Design the lower cover of a micro servo, which shuts in the electronics and grips the lead. Datum: centre of its underside, z up, mm. The 23.2 x 12.2 case above meets it at z = 5.3. Four lips hang from that case to z = 4.25, with outer faces at y = ±5.07; they span x = -1.97 to 0.03 and 6.97 to 8.97, and must locate the cover. A board of 12 x 9.6, centred at x = 4.2, with 2 mm chamfers on its two +x corners, has its underside at z = 3.3. The motor, 10 across with flats 8 apart toward the ends of the case, is centred at x = -6.1 and reaches down to z = 2.0. Its tail, 3.8 across, ends at z = 1.4, and its solder tags end at z = 1.1. Three 1 mm cores lie side by side through the +x end at z = 2.8, and must withstand a tug. A tongue of the case above closes on them at z = 3.3, with two ribs 0.15 high at x = 10.7 and 11.3; it is 3.28 wide there and 3.56 at the seam. Four screws at (±10.2, ±4.7), 1 mm thick, have heads 1.9 x 0.83 that bear at z = 1.0 and may not stand proud. Moulds have no side slides. 500,000 a year.

The cover is a shallow ABS tray, injection moulded, with a 1.0 mm floor that stays 0.1 mm clear of the motor's tags. Its corners are relieved 2.5 mm square and 1.0 mm deep, which sinks the screw heads 0.17 mm. A 0.9 mm roof over each relief and a post up to the seam carry the clamping.

The inner walls stand at y = ±5.1, and two keys end at x = -2.0. With the corner posts they hold the lips with 0.03 mm of play. Four ribs end 0.15 mm under the board's edges, and a low pad stands 0.25 mm behind the motor's tail.

The lead's slot opens at the rim. It is 3.2 mm wide at its foot, and its sides lean 4 degrees, so the mould shuts there without a slide. Two round ribs across its floor rise 0.15 mm into the insulation.

The model, in CadQuery:

```python
"""Bottom cover."""

from math import radians, tan
import cadquery as cq

CASE_L, CASE_W, CORNER_R, EDGE_R = 23.2, 12.2, 0.5, 0.3
BOTTOM_H, MIDDLE_H = 5.3, 10.2
WALL = 1.0
END_WALL = 1.2
FLOOR = 1.0
DECK_T = 1.1
DRAFT = 0.5
SHUT_OFF = 4
INNER_R = 0.3
LIP_T = 0.8
KEY_X = -2.0  # the lower lips end against two keys of the bottom cover
WELL_DEPTH = 0.4
DECK_Z = BOTTOM_H + MIDDLE_H
WELL_Z = DECK_Z - WELL_DEPTH
ROOM_L, ROOM_W = CASE_L - 2 * END_WALL, CASE_W - 2 * WALL
RELIEF, RELIEF_H = 2.5, 1.0
RELIEF_ROOF = 0.9
SCREW_INSET = 1.4
SCREW_CLEAR_D = 1.1
POST, POST_R = 2.6, 1.5  # round the screws inside the case
SCREW_X, SCREW_Y = CASE_L / 2 - SCREW_INSET, CASE_W / 2 - SCREW_INSET
STAGES = [(0.2, 9, 47, 0.8), (0.25, 9, 39, 1.2), (0.3, 11, 29, 1.6), (0.4, 7, 23, 3.5)]
CENTRES = [module * (pinion + wheel) / 2 for module, pinion, wheel, _ in STAGES]
OUTPUT_X = (CASE_L - CASE_W) / 2
PIN_X = OUTPUT_X - CENTRES[3]
MOTOR_X = PIN_X - CENTRES[0]
CAN_L = 10.5
END_CAP_L = 1.5
TAIL_D, TAIL_H, TAIL_PLAY = 3.8, 0.6, 0.25
MOTOR_Z = WELL_Z - DECK_T
MOTOR_END_Z = MOTOR_Z - CAN_L - END_CAP_L
BOARD_Z = 3.3
REST_X, REST_PITCH, REST_W, REST_PLAY = 3.1, 7.0, 1.0, 0.15
CORE_D = 1.0
LEAD_Z = BOARD_Z - CORE_D / 2
NOTCH_W, GRIP_R, GRIP_BITE, GRIP_PITCH = 3.2, 0.25, 0.15, 0.6  # two round ribs on each jaw bite into the insulation
ON_BASE = (True, True, False)
SPREAD = BOTTOM_H * tan(radians(DRAFT))  # growth of the posts and keys from the seam to the base


def rounded_rect(length, width, radius):
    return cq.Sketch().rect(length, width).vertices().fillet(radius)


def drafted_block(length, width, depth):
    """A block with round corners that hangs from the lower seam and narrows downwards."""
    seam = cq.Plane(origin=(0, 0, BOTTOM_H), xDir=(1, 0, 0), normal=(0, 0, -1))
    return (
        cq.Workplane(seam)
        .placeSketch(rounded_rect(length, width, CORNER_R))
        .extrude(depth, taper=DRAFT)
    )


def corner_blocks(size, height, radius, taper=0):
    """Squares that reach in from the four corners of the case, round on the inside."""
    block = (
        cq.Workplane("XY")
        .placeSketch(rounded_rect(2 * size, 2 * size, radius))
        .extrude(height, taper=taper)
        .val()
    )
    return cq.Workplane("XY").rarray(CASE_L, CASE_W, 2, 2).eachpoint(lambda place: block.moved(place))


def notch():
    """The slot for the lead in the end wall, seen along x, from the lower seam down."""
    depth = BOTTOM_H - LEAD_Z + CORE_D / 2
    foot, mouth = NOTCH_W / 2, NOTCH_W / 2 + depth * tan(radians(SHUT_OFF))
    return (
        cq.Workplane("YZ", origin=(CASE_L / 2, 0, BOTTOM_H))
        .polyline([(-foot, -depth), (foot, -depth), (mouth, 0), (-mouth, 0)])
        .close()
        .extrude(-2 * END_WALL)
    )


def grip_ribs(z, side):
    """Across the jaw over (1) or under (-1) a lead that lies at z, seen along y."""
    return (
        cq.Workplane("XZ")
        .center((CASE_L - END_WALL) / 2, z + side * (CORE_D / 2 + GRIP_R - GRIP_BITE))
        .pushPoints([(-GRIP_PITCH / 2, 0), (GRIP_PITCH / 2, 0)])
        .circle(GRIP_R)
        .extrude(NOTCH_W / 2 + GRIP_R, both=True)
    )


cover = drafted_block(CASE_L, CASE_W, BOTTOM_H).faces("<Z").edges().fillet(EDGE_R)
cover = cover.cut(corner_blocks(RELIEF, RELIEF_H, RELIEF - SCREW_INSET))

room = drafted_block(ROOM_L, ROOM_W, BOTTOM_H - FLOOR).faces("<Z").edges().fillet(INNER_R)

# Screw posts on pads over the reliefs, and the two keys for the lips
keys = (
    cq.Workplane("XY")
    .center(KEY_X - WALL / 2, 0)
    .rarray(1, ROOM_W, 1, 2)
    .rect(WALL + 2 * SPREAD, 2 * LIP_T + 2 * SPREAD)
    .extrude(BOTTOM_H, taper=DRAFT)
)
room = (
    room.cut(corner_blocks(POST + SPREAD, BOTTOM_H, POST_R + SPREAD, DRAFT))
    .cut(keys)
    .cut(corner_blocks(RELIEF + WALL, RELIEF_H + RELIEF_ROOF, RELIEF + WALL - SCREW_INSET))
)

# Four ribs under the board's edges, and a pad behind the motor's tail
rests = (
    cq.Workplane("XY")
    .center(REST_X, 0)
    .rarray(REST_PITCH, ROOM_W, 2, 2)
    .box(REST_W, 2 * REST_W, BOARD_Z - REST_PLAY, centered=ON_BASE)
)
tail_pad = (
    cq.Workplane("XY")
    .center(MOTOR_X, 0)
    .circle(TAIL_D / 2)
    .extrude(MOTOR_END_Z - TAIL_H - TAIL_PLAY)
)
room = room.cut(rests).cut(tail_pad)

cover = cover.cut(room).cut(notch()).union(grip_ribs(LEAD_Z, -1))
cover = (
    cover.copyWorkplane(cq.Workplane("XY", origin=(0, 0, BOTTOM_H)))
    .rarray(2 * SCREW_X, 2 * SCREW_Y, 2, 2)
    .hole(SCREW_CLEAR_D)
)

result = cover
```
